- Carries the inner end of a hand-turned lead screw on a gripper's arm.
- Datum: the arm's side face at mid-height; x away from the arm, y along the spindle, z up.
- The arm is 25 mm high and 50 mm wide, with two 5.5 mm cross holes at z = ±7 mm for M5 × 60 screws put in from its far side.
- Spindle axis at x = 21, z = 0. Its 8 mm journal turns in a sintered bush, 12 mm outside and 16 mm long.
- The nut's holder runs against this piece as an end stop; a hard turn by hand pushes it with about 250 N along y.
- A slide plate passes 30 mm below the arm's underside.
- One a machine, 12 a year.

The screws arrive through the arm, so the piece needs only two blind threads in its foot and no flange. M5 × 60 through 50 mm of arm leaves 10 mm in the thread, two diameters, which suits aluminium.

It is 16 mm thick, the bush's length, and 25 mm high like the arm, so it stays well above the passing slide plate. With 37 mm of reach, 10 mm of metal is left outside the 12 mm bush hole.

Run against as a stop, it takes 250 N × 21 mm = 5.3 N·m. That levers on the foot's edge 8 mm away and pulls each screw with 330 N.

Flat bar of 6061-T6 is milled to outline, with the outer corners rounded to 8 mm. The bush hole is reamed.

CAD program (OpenSCAD, mm):

```openscad
// Spindle support.

$fn = 96;

LEAD_IN = 0.5;
ARM_W = 50;
ARM_H = 25;
BUSH_D = 12;
BUSH_L = 16;
LENGTH_SPINDLE_X = 46;
SUPPORT_L = 37;
CORNER_R = 8;
SCREW_D = 5;
SCREW_DEPTH = 11.5;
THREAD_PITCH = 0.8;
SUPPORT_SCREWS = [-7, 7];
eps = 0.01;

// The holes start at z = 0 and go down.
module reamed(d, depth) {
    rotate_extrude()
        polygon([
            [0, eps],
            [d / 2 + LEAD_IN + eps, eps],
            [d / 2, -LEAD_IN],
            [d / 2, -depth - eps],
            [0, -depth - eps]
        ]);
}

module tapped(d, depth, pitch) {
    // Diameter and depth of the drilling under a thread
    pilot_d = d - pitch;
    pilot_depth = depth + 3 * pitch;
    rotate_extrude()
        polygon([
            [0, eps],
            [d / 2, eps],
            [d / 2, -depth],
            [pilot_d / 2, -depth],
            [pilot_d / 2, -pilot_depth],
            [0, -pilot_depth]
        ]);
}

module outline() {
    hull() {
        translate([0, -ARM_H / 2])
            square([SUPPORT_L - CORNER_R, ARM_H]);
        for (side = [-1, 1])
            translate([SUPPORT_L - CORNER_R, side * (ARM_H / 2 - CORNER_R)])
                circle(r = CORNER_R);
    }
}

difference() {
    rotate([90, 0, 0])
        linear_extrude(height = BUSH_L, center = true)
            outline();

    // bush
    translate([LENGTH_SPINDLE_X - ARM_W / 2, BUSH_L / 2, 0])
        rotate([-90, 0, 0])
            reamed(BUSH_D, BUSH_L);

    // screws
    for (z = SUPPORT_SCREWS)
        translate([0, 0, z])
            rotate([0, -90, 0])
                tapped(SCREW_D, SCREW_DEPTH, THREAD_PITCH);
}
```
